A hobby servo needs a cover that closes its gear room, bolts it to a frame and guides the output shaft. Positions are from the case centre, z from the servo's base.

- Joins the case at z = 25, 40 x 19 mm, over a lip 0.7 mm high set in 0.65 mm. Four 2 mm thread-forming screws at x ±17.6, y ±7.1 reach z = 32.2.
- Frame: bears at z = 28, four 4 mm holes on 48 x 12 mm.
- Bronze bush 6 x 10 x 3, sold 0.02 to 0.03 mm oversize, x = -10, z 37 to 40, up to 37 N. The output gear's shoulder, 7 mm across, ends below it at z = 36.85.
- Pins of 1.5 mm at x = 1 and 10 end at z = 38 in a 0.15 mm chamfer; the first pushes with 58 N. Gear hubs below them end at z = 35.45 and 36.45.
- Gear at x = 1: 14.3 mm across, up to z = 36.45, hollow round its hub to 10 mm across.
- Output gear: 15.8 mm across, up to z = 32.5. Its lug: radius 6.9, 40° wide, z 32.5 to 35.3. Stop it 95° either side of -x, at 0.43 N m.
- Show 30° steps round the output; seat a 16.2 x 10.6 mm label at x = 10.
- The arm turns above z = 41.2. Yearly need: 30,000.

The cover sets the upper end of every axis, so it must be stiff and keep its size: PBT-GF30, injection moulded, with walls of about 1.2 mm and 2.5 mm ears.

The bush is oversize and glass-filled plastic cracks easily. Its 9.99 mm seat is therefore cut by twelve flutes, so that it grips lightly; a lip above and the output gear's shoulder below keep the bush in.

The pin at x = 1 carries most. Its boss reaches down to z = 35.75, inside the gear's rim, for 2.25 mm of pin in the socket. Between the lead-in and the pin's chamfer 1.8 mm of it bears: 58 / (1.5 × 1.8) = 21 MPa. The other boss is only 3.2 mm across, to clear the neighbouring gear's tips by 0.25 mm.

Two stops hang from the roof to z = 33 and run round that gear to the side walls, which back them. They are cored, to avoid thick lumps. Twelve raised ticks and a 0.3 mm label frame are formed in the same shot.

CAD program (build123d, mm):

```python
"""Top cover."""

import math
from collections import namedtuple
from build123d import *

LENGTH, WIDTH, CORNER_R, EDGE_R = 40, 19, 1, 0.3  # at the upper seam
UPPER_SEAM = 25
HEIGHT = 39
COVER_WALL = 1.2
DRAFT, DEEP_DRAFT, GRAIN_DRAFT = 1, 0.6, 1.5  # usual; hollow, stops and pilot holes; grained outer walls
SKIRT = 0.6
INSIDE_R, ROOT_R, LEAD_IN, SMALL_LEAD_IN = 0.4, 0.3, 0.3, 0.15
REBATE_H = 0.9
REBATE_END = 0.2
EARS_L, EAR_W, EAR_R, EAR_EDGE_R = 54.5, 17.5, 2.4, 0.2
EAR_Z, EAR_T = 28, 2.5
EAR_HOLE, EAR_PITCH = 4, (48, 12)  # the mounting face: four 4 mm holes on 48 x 12
OUTPUT_X, PANEL_X = -10, 10
PAD, PAD_R, PAD_EDGE_R, PAD_SLOPE = (17.9, 16.5), 0.6, 0.25, 5
TICKS, TICK_R, TICK_L, TICK_W, TICK_FLANK = 12, 7.7, 0.9, 0.4, 20  # engraved in the tool, so they stand proud
BOSS_FOOT, BOSS_TOP, BOSS_BORE = 12.7, 11.4, 6.2
FRAME, FRAME_R = (17.9, 16.4), 0.6
RECESS, RECESS_R = (16.5, 15.1), 0.9
PAD_H, TICK_H, BOSS_H, FRAME_H = 0.5, 0.2, 1.3, 0.3
PAD_Z = HEIGHT + PAD_H
BOSS_Z = PAD_Z + BOSS_H
CEILING = HEIGHT - COVER_WALL
SCREW_X = 17.6
SCREW_Y = 7.1
PILOT = 1.75
PILOT_DEPTH = 12
POST_R = 2.1
SCREWS = [(sx * SCREW_X, sy * SCREW_Y) for sx in (-1, 1) for sy in (-1, 1)]
Mesh = namedtuple("Mesh", "module teeth tips thickness backlash gaps")
WHEEL = 1
MESH_1 = Mesh(0.3, (10, 50), (3.84, 15.27), 0.55, 0.3, (0.4, 0.4))
MESH_3 = Mesh(0.4, (10, 35), (5.1, 14.3), 0.74, 0.15, (0.375, 0.25))
MESH_4 = Mesh(0.5, (14, 30), (7.85, 15.8), 0.66, 0.1, (0.3, 0.3))
CENTRE_X = OUTPUT_X + MESH_4.module * sum(MESH_4.teeth) / 2
MOTOR_X = CENTRE_X + MESH_1.module * sum(MESH_1.teeth) / 2
DECK = 23.5
THRUST_D = 3.6
THRUST_H = 0.3
RIB = 1
GEAR_GAP = 0.35
END_PLAY = 0.15
STACK_PLAY = 0.3  # end play of the two nylon gears on the centre pin, which swell
SHORT_BOSS_D = 3.2  # the cover's boss for the short pin stands clear of the third gear's tips
FIRST_FACE, SECOND_FACE, THIRD_FACE, OUTPUT_FACE = 1.2, 2, 3.6, 4.8  # of the wheels
THIRD_HUB_DROP = 1
FIRST_L = FIRST_FACE + SECOND_FACE + 2 * GEAR_GAP
THIRD_L = OUTPUT_FACE + GEAR_GAP + THIRD_FACE
FIRST_Z = DECK + THRUST_H
THIRD_Z = FIRST_Z + FIRST_L
STACK_TOP = THIRD_Z + THIRD_L
PIN_D = 1.5
PIN_SLIP = 0.01
PIN_TOP, PIN_END_PLAY = 38, 0.2
LUG_ANGLE = 40
TRAVEL, OVERTRAVEL = 90, 5  # each way from the centre
STOP_R, STOP_GAP, STOP_END = 5.1, 0.5, -3.2  # the stops begin at STOP_R, clear the wheels by STOP_GAP and end at x = STOP_END
STOP_CORE_D, STOP_CORE_AT = 1.5, (-5.1, 6.9)
OUTPUT_Z = THIRD_Z
WHEEL_TOP = OUTPUT_Z + OUTPUT_FACE
BUSH_D = 10
BUSH_L = 3
BUSH_LIP = 0.8
BUSH_GRIP, FLUTES, FLUTE_R, FLUTE_DEPTH = 0.01, 12, 1.8, 0.2  # it is sold oversize (r6), so its fluted seat grips it lightly; lip and shoulder keep it in
BUSH_SEAT = BUSH_D - BUSH_GRIP
BUSH_Z = BOSS_Z - BUSH_LIP - BUSH_L


def up(z):
    return Plane.XY.offset(z)


def down(z):
    return Plane((0, 0, z), x_dir=(1, 0, 0), z_dir=(0, 0, -1))


def polar(r, degrees):
    return r * math.cos(math.radians(degrees)), r * math.sin(math.radians(degrees))


def lean(height, degrees=DEEP_DRAFT):
    return height * math.tan(math.radians(degrees))


def at_height(solid, z):
    """The edges of a solid whose middle lies at height z."""
    return solid.edges().filter_by_position(Axis.Z, z - 0.01, z + 0.01)


def tip_radius(mesh, gear):
    return mesh.tips[gear] / 2


def corners(plane, radius):
    """Four corner fields, each rounded about its screw and running out past both walls."""
    size = 4 * radius
    with BuildSketch(plane) as sketch:
        with GridLocations(2 * (SCREW_X + radius), 2 * (SCREW_Y + radius), 2, 2):
            RectangleRounded(size, size, radius)
    return sketch.sketch


def drafted(sketch, height, angle):
    """A sketch drawn along its normal, with walls that lean in by angle."""
    with BuildPart() as solid:
        for face in sketch.faces():
            with BuildPart() as one:
                extrude(face, height)
                if angle:
                    draft(one.faces().filter_by(Axis.Z, reverse=True), Plane(face), angle)
    return solid.part


def prism(plane, height, inset=0.0, angle=0, posts=None):
    """The case's outline, set in by inset and drawn from plane; with posts, less a corner post of that radius round each screw."""
    with BuildPart() as solid:
        with BuildSketch(plane, mode=Mode.PRIVATE) as outline:
            RectangleRounded(LENGTH - 2 * inset, WIDTH - 2 * inset, max(CORNER_R - inset, INSIDE_R))
        add(drafted(outline.sketch, height, angle))
        if posts:
            far_end = (down if plane.z_dir.Z > 0 else up)(plane.offset(height).origin.Z)
            add(drafted(corners(far_end, posts + lean(height, angle)), height, angle), mode=Mode.SUBTRACT)
    return solid.part


def room(plane, height, inset, angle, posts):
    """The hollow of a case part, open at plane, with its inside corners rounded."""
    with BuildPart() as hollow:
        add(prism(plane, height, inset, angle, posts))
        middle, far_end = (plane.offset(share * height).origin.Z for share in (0.5, 1))
        fillet([edge for edge in at_height(hollow, middle) if abs(abs(edge.center().X) - SCREW_X) > ROOT_R and abs(abs(edge.center().Y) - SCREW_Y) > ROOT_R], INSIDE_R)
        fillet(at_height(hollow, far_end), ROOT_R)
    return hollow.part


def turned(points):
    """A solid of revolution about z from its (radius, z) profile."""
    with BuildPart() as solid:
        with BuildSketch(Plane.XZ):
            Polygon(*points, align=None)
        revolve(axis=Axis.Z)
    return solid.part


def socket(d, mouth, floor, lead_in=SMALL_LEAD_IN, angle=0):
    """The room of a round hole from z = mouth to z = floor, with its lead-in."""
    inward = math.copysign(lead_in, floor - mouth)
    return turned([(0, mouth), (d / 2 + lead_in, mouth), (d / 2, mouth + inward), (d / 2 - lean(abs(floor - mouth), angle), floor), (0, floor)])


with BuildPart() as cover:
    # ears, shell and its hollow
    with BuildSketch(up(EAR_Z)):
        RectangleRounded(EARS_L, EAR_W, EAR_R)
    extrude(amount=EAR_T, taper=DRAFT)
    fillet(cover.edges().group_by(Axis.Z)[-1], EAR_EDGE_R)
    with GridLocations(*EAR_PITCH, 2, 2):
        Hole(EAR_HOLE / 2, depth=HEIGHT)
    add(prism(up(UPPER_SEAM), EAR_Z - UPPER_SEAM))
    add(prism(up(EAR_Z), HEIGHT - EAR_Z, angle=GRAIN_DRAFT))
    fillet(cover.edges().group_by(Axis.Z)[-1], EDGE_R)
    add(room(up(UPPER_SEAM), CEILING - UPPER_SEAM, COVER_WALL, DEEP_DRAFT, POST_R), mode=Mode.SUBTRACT)
    add(prism(up(UPPER_SEAM), REBATE_H, SKIRT, posts=POST_R + REBATE_END), mode=Mode.SUBTRACT)
    # tick pad, cored from inside, and the output boss
    with BuildSketch(up(HEIGHT)):
        with Locations((OUTPUT_X, 0)):
            RectangleRounded(*PAD, PAD_R)
    extrude(amount=PAD_H, taper=PAD_SLOPE)
    fillet(cover.edges().group_by(Axis.Z)[-1], PAD_EDGE_R)
    with BuildSketch(up(CEILING)):
        with Locations((OUTPUT_X, 0)):
            RectangleRounded(PAD[0] - 2 * COVER_WALL, PAD[1] - 2 * COVER_WALL, PAD_R)
        add(corners(Plane.XY, POST_R + 2 * ROOT_R), mode=Mode.SUBTRACT)
    extrude(amount=PAD_H, mode=Mode.SUBTRACT)
    with Locations((OUTPUT_X, 0, PAD_Z + BOSS_H / 2)):
        Cone(BOSS_FOOT / 2, BOSS_TOP / 2, BOSS_H)
    fillet(cover.edges().group_by(Axis.Z)[-1], EDGE_R)
    with BuildSketch(up(PAD_Z - PAD_EDGE_R / 2), mode=Mode.PRIVATE) as ticks:
        with Locations((OUTPUT_X, 0)):
            with PolarLocations(TICK_R, TICKS):
                SlotOverall(TICK_L, TICK_W)
    add(drafted(ticks.sketch, TICK_H + PAD_EDGE_R / 2, TICK_FLANK))
    # label frame
    with BuildSketch(up(HEIGHT)):
        with Locations((PANEL_X, 0)):
            RectangleRounded(*FRAME, FRAME_R)
            RectangleRounded(*RECESS, RECESS_R, mode=Mode.SUBTRACT)
    extrude(amount=FRAME_H)
    fillet(at_height(cover, HEIGHT + FRAME_H).filter_by_position(Axis.X, 0, LENGTH), FRAME_H / 2)
    # bush seat, pin bosses and the bridge between them
    with BuildSketch(down(CEILING + PAD_H)):
        with Locations((OUTPUT_X, 0)):
            Circle(BUSH_SEAT / 2 + FLUTE_DEPTH + COVER_WALL)
        with Locations(((OUTPUT_X + MOTOR_X) / 2, 0)):
            Rectangle(MOTOR_X - OUTPUT_X, RIB)
    extrude(amount=CEILING + PAD_H - BUSH_Z)
    pin_bosses = ((CENTRE_X, THRUST_D, STACK_TOP - THIRD_HUB_DROP + STACK_PLAY), (MOTOR_X, SHORT_BOSS_D, STACK_TOP + END_PLAY))
    for x, d, face in pin_bosses:
        with BuildSketch(down(CEILING)):
            with Locations((x, 0)):
                Circle(d / 2)
        extrude(amount=CEILING - face)
    # two cored stops meet the output gear's lug; each runs round the third gear to its side wall
    stop_angle = 180 - TRAVEL - OVERTRAVEL - LUG_ANGLE / 2
    with BuildSketch(down(CEILING + PAD_H), mode=Mode.PRIVATE) as stops:
        with Locations((OUTPUT_X, 0)):
            Polygon((0, 0), polar(WIDTH, -stop_angle), polar(WIDTH, stop_angle), align=None)
        with Locations((CENTRE_X, 0)):
            Circle(tip_radius(MESH_3, WHEEL) + STOP_GAP, mode=Mode.SUBTRACT)
        Rectangle(LENGTH, 2 * polar(STOP_R, stop_angle)[1], mode=Mode.SUBTRACT)
        with Locations((STOP_END, 0)):
            Rectangle(LENGTH, WIDTH - 2 * COVER_WALL, align=(Align.MAX, Align.CENTER), mode=Mode.INTERSECT)
    add(drafted(stops.sketch, CEILING + PAD_H - WHEEL_TOP - STOP_GAP, DEEP_DRAFT))
    with Locations(*[(STOP_CORE_AT[0], side * STOP_CORE_AT[1]) for side in (-1, 1)]):
        add(socket(STOP_CORE_D, WHEEL_TOP + STOP_GAP, CEILING, SMALL_LEAD_IN, DRAFT), mode=Mode.SUBTRACT)
    # the bush's fluted seat, the pins' sockets and the screws' pilot holes
    with Locations((OUTPUT_X, 0, 0)):
        add(socket(BUSH_SEAT, BUSH_Z, BUSH_Z + BUSH_L, LEAD_IN), mode=Mode.SUBTRACT)
        add(socket(BOSS_BORE, BUSH_Z + BUSH_L, BOSS_Z), mode=Mode.SUBTRACT)
    with BuildSketch(up(BUSH_Z)):
        with Locations((OUTPUT_X, 0)):
            with PolarLocations(BUSH_SEAT / 2 + FLUTE_DEPTH - FLUTE_R, FLUTES):
                Circle(FLUTE_R)
    extrude(amount=BUSH_L, mode=Mode.SUBTRACT)
    for x, _, face in pin_bosses:
        with Locations((x, 0, 0)):
            add(socket(PIN_D + PIN_SLIP, face, PIN_TOP + PIN_END_PLAY, LEAD_IN), mode=Mode.SUBTRACT)
    with Locations(*SCREWS):
        add(socket(PILOT, UPPER_SEAM, UPPER_SEAM + PILOT_DEPTH, LEAD_IN, DEEP_DRAFT), mode=Mode.SUBTRACT)

result = cover.part
```
